- Keeps caged rollers from wandering off the end of a crankshaft's eccentric.
- Shaft: 15.015 mm journal, ending at the flat face of a 24 mm eccentric that sits 1.25 mm off the axis. Right at that face, a round relief groove for the grinding wheel runs round the journal, 0.9 mm wide and 14.4 mm across at its floor.
- Next to it, a taper bearing's cone is pressed on; its face is 25 mm across. The space between eccentric and cone is 1 mm.
- Roller cage: 26 mm inside and 32 mm outside, centred on the eccentric. It touches lightly and slides at up to 600 rpm, in grease.
- Clamped by the cone, it turns with the shaft.
- Four per reducer, 20,000 a year.

The cone's own face is too small to do this job. On the side toward which the eccentric leans, the cage's inner edge lies 13 + 1.25 = 14.25 mm from the shaft's axis, and the cone ends at 12.5 mm. A washer of 30 mm reaches 15 mm. It stands over the relief groove, and bore edges rounded by blanking and tumbling may let it sink in a little. Even on the groove's floor it would be only (15.2 - 14.4) / 2 = 0.4 mm off centre, so it overlaps the cage by at least 0.35 mm all round.

The bore of 15.2 mm slips over the journal. The thickness is the given 1 mm; since it sets where the cone stands, both faces are ground.

The cage slides on it, so the washer must be hard. Blanking it from spring steel strip that is already hardened avoids a quench, in which so thin a ring could warp. Tumbling takes off the burr before grinding.

CAD program (CadQuery, mm):

```python
"""Thrust washer."""

import cadquery as cq

WASHER_OD, WASHER_ID, WASHER_T = 30, 15.2, 1
outer = WASHER_OD
inner = WASHER_ID
thickness = WASHER_T

result = (
    cq.Workplane("XY")
    .circle(outer / 2)
    .circle(inner / 2)
    .extrude(thickness)
)
```
